- Clamps the inner rings of two 6004 bearings on the slow output shaft of an air motor.
- Datum: the front face of the first inner ring, which is 27 mm in outside diameter. The seal and outer ring beyond it stand still and must not be touched.
- Shaft thread: M20 x 1, from 1 to 7 mm ahead of the datum.
- The nut goes on over the finished shaft end, ground to 19 h6.
- A fixed housing surrounds it, with a 34 mm opening whose front face lies 2.5 mm ahead of the datum.
- Tool: open spanner, 24 mm, from outside the housing.
- Load: 120 N of shaft thrust besides its own clamping force; turns at up to 47 rpm, both ways, in dust.
- 300 a year.

An ordinary M20 x 1 core can be as small as 18.92 mm and would jam on the 19 mm shaft end. This one is bored to 19.1 mm, still within class 6H.

The nut is turned from C45 bar and blackened. Thread and bearing face are cut in one chucking, so the face clamps the ring squarely. Only a boss of 24 mm touches the inner ring. It is 0.5 mm high and keeps the 30 mm body off the seal.

That body leaves 2 mm all round in the housing's opening. At 6.5 mm long, the nut stands 4 mm out of the housing, so its two flats, 24 across and 3.5 long, are fully in reach of the spanner. About 5 mm of thread engages, ample for 120 N. Threadlocker holds it against reversing.

The model, in build123d:

```python
"""Locknut. Its outer face, at the flats, lies on z = 0; z points toward the bearing, and the boss meets the inner ring (the datum) at z = 6.5."""

from build123d import *

EDGE = 0.3  # broken edges, small lead-ins
LEAD = 0.5  # height of the boss
NUT_D, NUT_L, NUT_FLATS, NUT_FLAT_L = 30, 6.5, 24, 3.5
NUT_THREAD = 20  # M20 x 1, with threadlocker
ABUT_D = 24  # what bears on the inner rings


def section(outline):
    """Half section of a turned piece."""
    with BuildSketch(Plane.XZ) as half:
        Polygon(*[(d / 2, z) for d, z in outline], align=None)
    return half.sketch


def land(d, start, end, front=0.0, rear=0.0):
    """A diameter from start to end with a chamfer at either end; a bore's chamfers are negative."""
    return ([(d - 2 * front, start), (d, start + abs(front))] if front else [(d, start)]) + ([(d, end - abs(rear)), (d - 2 * rear, end)] if rear else [(d, end)])


def flats(across, z, count=2):
    """What is milled away beside spanner flats; the first one faces +x."""
    with BuildSketch(Plane.XY.offset(z)) as waste:
        with PolarLocations(across / 2, count):
            Rectangle(across / 4, across, align=(Align.MIN, Align.CENTER))
    return waste.sketch


NUT_OUTSIDE = land(NUT_D, 0, NUT_L - LEAD, EDGE, EDGE) + land(ABUT_D, NUT_L - LEAD, NUT_L)  # the boss bears on the inner ring only
NUT_INSIDE = land(NUT_THREAD, 0, NUT_L, -EDGE, -EDGE)

with BuildPart() as nut:
    revolve(section(NUT_OUTSIDE + NUT_INSIDE[::-1]), Axis.Z)
    extrude(flats(NUT_FLATS, 0), NUT_FLAT_L, mode=Mode.SUBTRACT)

result = nut.part
```
